A mower that works on slopes of 40 degrees in every direction must not suck air from its petrol tank. We need the line inside the tank that leads fuel to the outlet.

Take the middle of the tank's floor, on its upper face, as datum. Inside, the tank is 234 mm long and about 127 mm wide at the floor. The outlet is an aluminium boss in the front wall. Its inner face lies 117 mm ahead of the datum, 45.6 mm up and 30.5 mm to one side, and is 24 mm across with a 13.2 mm hole. The aluminium tank is welded shut afterwards, so nobody can get at this part again. It has to stand petrol and vibration for the machine's life. Volume: 150 a year.

Fuel runs to whichever side is low, so the best single place to draw from is the middle of the floor. At 45 degrees nose up or down, the wedge left behind when the mouth's high edge comes clear is about 127 × 127 / 2 × 139 mm, or 1.1 litres; sideways it is less.

A bent tube gets there with no joint inside the tank. I use 15.9 × 1.5 mm tube in annealed 3003, which bends at a 24 mm radius and welds to the boss. It covers the boss's hole and leaves a land of 4 mm round it for the weld.

From the boss it runs straight, turns 20 degrees towards the middle, then 90 degrees down. It ends 4 mm above the floor. The gap round the mouth is then 162 mm², more than the bore's 130, so it doesn't throttle the flow. The tube is welded on before the wall closes the tank.

The model, in CadQuery:

```python
"""Pick-up. It draws all but 1.1 litres at 45 degrees, whichever way the machine leans.

Drawn where it sits in the machine, with x forward, y to the left and z up; the middle of the tank's floor is at (-32, -208.5, 404.4).
"""

import cadquery as cq

T3 = 3.04
T6 = 6.35
DECK_Z = 395
FUEL_TANK = (-152, 240)
TANK_IN = -142
TANK_HEEL = -275
TANK_BOTTOM = DECK_Z + T6
FUEL_PORTS = [(-228, 450), (-228, 700), (-178, 450)]
PICK_UP_D, PICK_UP_WALL, PICK_UP_R, PICK_UP_GAP = 15.875, 1.5, 24, 4


def bent_bar(points, d, r, wall=0):
    """Rod or tube along points, bent at centre-line radius r."""
    points = [cq.Vector(*point) for point in points]
    path = cq.Wire.makePolygon(points).fillet(r)
    section = cq.Workplane(cq.Plane(points[0], normal=points[1] - points[0])).circle(d / 2)
    if wall:
        section = section.circle(d / 2 - wall)
    return section.sweep(path)


def pick_up_path():
    """From the feed's boss to just over the middle of the floor."""
    (y, z), front, x, middle = FUEL_PORTS[2], sum(FUEL_TANK) - T3, FUEL_TANK[0] + FUEL_TANK[1] / 2, (TANK_HEEL + TANK_IN) / 2
    return [(front, y, z), (front - 35, y, z), (x, middle, z), (x, middle, TANK_BOTTOM + T3 + PICK_UP_GAP)]


result = bent_bar(pick_up_path(), PICK_UP_D, PICK_UP_R, PICK_UP_WALL)
```
